Last gear and axle in one, for the drive wheel of a 3.9 kg floor robot. It turns at 80 rpm with 0.16 N m, and 0.69 N m at peak. The wheel's load, 19 N, acts at z −10.

Datum is the axle's axis and the gear case's inboard face, z = 0, with the wheel on the negative side, in mm.

- The driving pinion is acetal: module 0.8, 13 teeth, 20°, shift +0.3, at 25.2 between centres, with teeth from z 2.3 to 9.
- The case's floor is at z 2, with a hole of 11.7 round the axle down to z 0. From z 9 upward another gear leaves only 7.9 of radius free.
- Two bushes of 8 bore span z −6 to 0 and 10 to 16.
- The wheel's bore is 8 with flats 6.4 apart, from z −7.3 to −14. A 2.9 × 9.5 thread-forming screw holds it, with its head at z −16.

We need 200,000 a year.

The centre distance calls for 63 teeth in all, so this wheel has 50, with a shift of −0.3 to match the pinion. PA6 runs well against an acetal pinion. Moulding wheel and axle as one piece removes a joint that would have to carry 0.69 N m.

The teeth span z 2.5 to 8.5, clear of the floor and of the gear above. The peak load is 0.69/0.020 = 35 N, about 20 MPa at the tooth root. The web is thinned to 2.4 mm so that the rim shrinks evenly.

Journals start at 7.86 mm and taper slightly for draft. The wheel end has flats 6.2 mm apart. Taken as a 6.2 mm round, it sees 16 × 690/(π × 6.2³) = 15 MPa in torsion. A 2.35 mm hole takes the screw, and a 4.6 mm bore from the other end keeps the axle's wall thin.

The part in CadQuery (millimetres):

```python
"""Output gear. The last wheel with the axle, which has two flats for the hub."""

import math
import cadquery as cq

DRAFT = 0.7
PILOT = 2.3
LEAD_IN = 0.4  # chamfer at the mouth of a bore, and on what enters it
OUTPUT_WHEEL = (0.8, 50, -0.3)
CASE_TOP = 16
LOW_MESH = (2.5, 8.5)
BUSH, BUSH_LIP = (8, 11, 6), 1  # a bush is pressed home on its lip
HUB_Z = -BUSH[2] - BUSH_LIP - 0.3


def polar(r, angle):
    return r * math.cos(math.radians(angle)), r * math.sin(math.radians(angle))


def drafted(size, length, angle=DRAFT):
    """Half of the size, after narrowing over the length."""
    return size / 2 - length * math.tan(math.radians(angle))


def turned(*points):
    """A body of revolution about an upright axis, from its (r, z) outline."""
    return cq.Workplane("XZ").polyline(points).close().revolve(360, (0, 0), (0, 1))


def tip(d, z, way, size=LEAD_IN):
    """The chamfer at the end, at z, of a pin that runs up (way 1) or down (-1) from there."""
    return turned((d / 2 - size, z), (d / 2 + 0.2, z), (d / 2 + 0.2, z + way * (size + 0.2)))


def teeth(plane, module, count, shift):
    """Involute spur teeth, 20 degrees, thinned by 0.08 module for backlash; one tooth points along +x."""
    pitch, pressure = module * count / 2, math.radians(20)
    base, tip, root = pitch * math.cos(pressure), pitch + module * (1 + shift), pitch - module * (1.25 - shift)

    def involute(a):
        return math.tan(a) - a

    def half(r):
        thickness = (math.pi / 2 + 2 * shift * math.tan(pressure) - 0.08) / count
        return math.degrees(thickness + involute(pressure) - involute(math.acos(base / max(r, base))))

    def at(r, side, k):
        return polar(r, 360 * k / count + side * half(r))

    mid = 0.6 * base + 0.4 * tip
    wire = plane.moveTo(*at(root, -1, 0))
    for k in range(count):
        if k:
            wire = wire.lineTo(*at(root, -1, k))
        wire = (
            wire.lineTo(*at(base, -1, k))
            .threePointArc(at(mid, -1, k), at(tip, -1, k))
            .lineTo(*at(tip, 1, k))
            .threePointArc(at(mid, 1, k), at(base, 1, k))
            .lineTo(*at(root, 1, k))
        )
    return wire.close()


low, high = LOW_MESH
end = -14

wheel = (
    teeth(cq.Workplane("XY", origin=(0, 0, low)), *OUTPUT_WHEEL)
    .extrude(high - low)
    .faces(">Z")
    .workplane(origin=(0, 0, 0))
    .circle(32.5 / 2)
    .cutBlind(-1.8)
    .faces("<Z")
    .workplane(origin=(0, 0, 0))
    .circle(32.5 / 2)
    .cutBlind(-1.8)
)

axle = turned(
    (0, end),
    (drafted(7.7, HUB_Z - end, 0.55), end),
    (7.7 / 2, HUB_Z),
    (drafted(7.86, 0.2 - HUB_Z, 0.55), HUB_Z),
    (7.86 / 2, 0.2),
    (drafted(10.6, low + 1.8 - 0.2), 0.2),
    (10.6 / 2, low + 1.8),
    (10.6 / 2, high - 1.8),
    (drafted(10.6, 9.8 - (high - 1.8)), 9.8),
    (7.86 / 2, 9.8),
    (drafted(7.86, CASE_TOP - 9.8, 0.55), CASE_TOP),
    (0, CASE_TOP),
)

# the flats for the hub
flat = (
    cq.Workplane("YZ")
    .polyline([(6.2 / 2, HUB_Z), (5, HUB_Z), (5, end - 1), (drafted(6.2, HUB_Z - end + 1, 0.55), end - 1)])
    .close()
    .extrude(5, both=True)
)
axle = axle.cut(flat).cut(flat.mirror("XZ"))
axle = axle.cut(tip(7.75, CASE_TOP, -1)).cut(tip(7.6, end, 1, 0.7))

bore = turned(
    (0, end),
    ((PILOT + 0.05) / 2, end),
    (drafted(PILOT + 0.05, -4.5 - end, 0.55), -4.5),
    (drafted(4.6, CASE_TOP + 4.5, 0.6), -4.5),
    (4.6 / 2, CASE_TOP),
    (0, CASE_TOP),
)

result = wheel.union(axle).cut(bore)
```
